A cover is needed for the electronics at the rear of a robot joint, 1,500 a year, for dry indoor use without any load but handling. It lies on the end face of a drum 76 mm across, whose connector recess is 29.5 wide and comes to 30 from the axis, and meets four M2 threads on a 69 circle at 45°. The board's top is 0.6 below that face and carries parts 0.85 high, screw heads 1.4 high, an address switch of 5.4 x 6.9 that stands 1.7 above the face, 10.7 from the axis towards the recess, and must be reached from outside, and two status lamps 3 either side of the middle by the recess wall, which must be seen.

The board's parts stand 0.25 above the drum's face and its screw heads 0.8, so a flat plate would touch them. I mill the lid from 7075-T6, 2 thick, with a pocket 1 deep that leaves 0.2 over the heads, and anodise it.

Round the four screws the pocket stops and the plate keeps its 2 mm. An M2 countersink is about 1.04 deep and would break through the 1 mm roof.

The switch stands in a window of 6.2 x 8.6, with its top 0.3 below the outer surface, where a fingertip does not move it by accident. For the lamps I cut two slots 1.6 wide and 1 deep in the underside, across the recess wall. Their light comes out over the sockets and the top stays closed. The outline follows drum and recess, with a 0.4 chamfer on its outer edge.

CAD program (OpenSCAD, mm):

```openscad
// Lid.

$fn = 96;

CLEAR = 2.4;
SINK = 2.24;  // ISO 10642 head over its thread size
SHOW_EDGE = 0.4;
DRUM_D = 76;
LID_T = 2;
LID_POCKET = 1;
LID_CIRCLE = 69;
RECESS_W = 29.5;
RECESS_Y = -30;
RECESS_R = 2.2;
RECESS_BLEND = 1.5;
WINDOW = [6.2, 8.6];
WINDOW_Y = -10.7;
WINDOW_R = 0.8;
LAMP_X = 3;
LAMP_SLOT_W = 1.6;
REAR_BORE = 71;
PORT_WALL = 1.2;
LID_BOSS_W = 6;
CAVITY_R = 3.2;
eps = 0.01;

function arc(centre, r, from, to, n, skip = 0) =
    [for (i = [skip : n - skip])
        let (a = from + (to - from) * i / n)
        centre + r * [cos(a), sin(a)]];

// The drum's outline with the connector recess, drawn in by inset.
function drum_face(inset = 0) =
    let (
        blend_x = RECESS_W / 2 + RECESS_BLEND,
        blend_y = -sqrt(pow(DRUM_D / 2 - RECESS_BLEND, 2) - pow(blend_x, 2)),
        corner_x = RECESS_W / 2 - RECESS_R,
        corner_y = RECESS_Y - RECESS_R,
        a = atan2(blend_y, blend_x)
    )
    concat(
        arc([0, 0], DRUM_D / 2 - inset, a, 180 - a, 300, skip = 1),
        arc([-blend_x, blend_y], RECESS_BLEND - inset, 180 - a, 360, 32),
        arc([-corner_x, corner_y], RECESS_R + inset, 180, 90, 24),
        arc([corner_x, corner_y], RECESS_R + inset, 90, 0, 24),
        arc([blend_x, blend_y], RECESS_BLEND - inset, 180, 360 + a, 32)
    );

// The drum's plate with its top edge chamfered.
module drum_plate() {
    outer = drum_face();
    top = drum_face(SHOW_EDGE);
    n = len(outer);
    polyhedron(
        points = concat(
            [for (p = outer) [p.x, p.y, 0]],
            [for (p = outer) [p.x, p.y, LID_T - SHOW_EDGE]],
            [for (p = top) [p.x, p.y, LID_T]]
        ),
        faces = concat(
            [[for (i = [0 : n - 1]) i]],
            [for (k = [0, 1], i = [0 : n - 1])
                let (j = (i + 1) % n)
                [k * n + i, (k + 1) * n + i, (k + 1) * n + j, k * n + j]],
            [[for (i = [n - 1 : -1 : 0]) 2 * n + i]]
        ),
        convexity = 4
    );
}

module at_lid_holes() {
    for (i = [0 : 3])
        rotate(45 + 90 * i) translate([LID_CIRCLE / 2, 0]) children();
}

module rounded_rectangle(size, r) {
    offset(r = r) square([size.x - 2 * r, size.y - 2 * r], center = true);
}

module cavity_face() {
    // corners rounded for the cutter
    offset(r = CAVITY_R) offset(r = -CAVITY_R)
        difference() {
            circle(d = REAR_BORE, $fn = 360);
            translate([-DRUM_D / 2, RECESS_Y + PORT_WALL - DRUM_D])
                square(DRUM_D);
            at_lid_holes() circle(d = LID_BOSS_W);
        }
}

// Two slots across the recess wall.
module wall_slots(x, width) {
    for (side = [-1, 1])
        translate([side * x, RECESS_Y])
            rounded_rectangle([width, 8], min(RECESS_R, 0.49 * width));
}

module window_face() {
    translate([0, WINDOW_Y]) rounded_rectangle(WINDOW, WINDOW_R);
}

module countersunk_hole() {
    sink_depth = SINK - CLEAR / 2;
    translate([0, 0, -eps]) cylinder(d = CLEAR, h = LID_T + 2 * eps);
    translate([0, 0, LID_T - sink_depth])
        cylinder(r1 = CLEAR / 2, r2 = SINK + eps, h = sink_depth + eps);
}

difference() {
    drum_plate();
    translate([0, 0, -eps]) linear_extrude(LID_T + 2 * eps) window_face();
    translate([0, 0, -eps]) linear_extrude(LID_POCKET + eps) {
        cavity_face();
        wall_slots(LAMP_X, LAMP_SLOT_W);  // the two lamps shine out here
    }
    at_lid_holes() countersunk_hole();
}
```
